Chips and water-based coolant hit the spindle noses of our driven lathe tool holder. A ring turning with each spindle, at up to 6,000 rpm, must throw them off before they reach the lip seal behind it. It must never touch the fixed bearing cap.

Distances run back from the rear face of the spindle's 42 mm disc. Behind that face the spindle is 32.04 mm across for 5.5 mm, then 30 mm. The ring goes on from the rear. Spanner slots in the disc's rim end 1 mm ahead of that face and must stay open.

The cap has a round nose, 44 mm across, starting at 6.3 mm, and a flat plate at 9.2 mm. Bearing tolerances can bring the spindle 0.36 mm nearer. Four cap screws, with 7 mm heads on a 41 mm square, are driven with the ring in place.

We need 480 rings a year.

Coolant has to be kept out without contact, so the ring wraps round the cap's nose. Its rear recess is 45 mm across and 3 mm deep. That leaves 0.5 mm round the nose and an overlap of 2.2 mm, so coolant must turn a corner to get in. The axial gaps are 0.7 mm at the rim and 0.8 mm at the nose; with the spindle 0.36 mm further back, 0.34 mm still remains.

The 32 mm bore is a press fit, 0.04 mm under the spindle's seat, and needs no screws. Its 0.6 mm front chamfer leads it on. The web fills the 5.5 mm seat and stops against the disc.

At 49 mm outside, the ring passes the screw heads by 1 mm. The front lip laps the disc by only 1 mm, because a longer one would cover the spanner slots.

It is turned from stainless 420, which stands up to the coolant.

CAD program (CadQuery, mm):

```python
"""Labyrinth ring. z = 0 is its rear end and z runs forward; the disc's rear face lies at z = 8.5."""

import cadquery as cq

RING_Y = -62
RING_BACK_Y = -52.5
DISC_D = 42
RING_D = 49
RING_BORE = 32
RING_LAP = (1, 3)
CAP_NOSE_D = 44
RING_L = RING_BACK_Y - RING_Y
RING_OUTSIDE = [(RING_D, 0, 0.3), (RING_D, RING_L, 1)]
RING_FRONT = [(DISC_D + 1, RING_L), (DISC_D + 1, RING_L - RING_LAP[0]), (RING_BORE, RING_L - RING_LAP[0], 0.6)]
RING_BACK = [(CAP_NOSE_D + 1, 0), (CAP_NOSE_D + 1, RING_LAP[1]), (RING_BORE, RING_LAP[1], 0.3)]


def chamfered(corners):
    """The points (radius, z) of a turned section, with its chamfers worked in."""
    points = [cq.Vector(c[0] / 2, c[1]) for c in corners]
    result = []
    for k, (corner, p) in enumerate(zip(corners, points)):
        ends = (points[k - 1], points[(k + 1) % len(points)])
        result += [p + (q - p).normalized() * corner[2] for q in ends] if len(corner) > 2 else [p]
    return [(p.x, p.y) for p in result]


def turned(*corners):
    """Revolves a section about z."""
    return cq.Workplane("XZ").polyline(chamfered(corners)).close().revolve(360, (0, 0, 0), (0, 1, 0))


ring = turned(*RING_OUTSIDE, *RING_FRONT, *RING_BACK[::-1])

result = ring
```
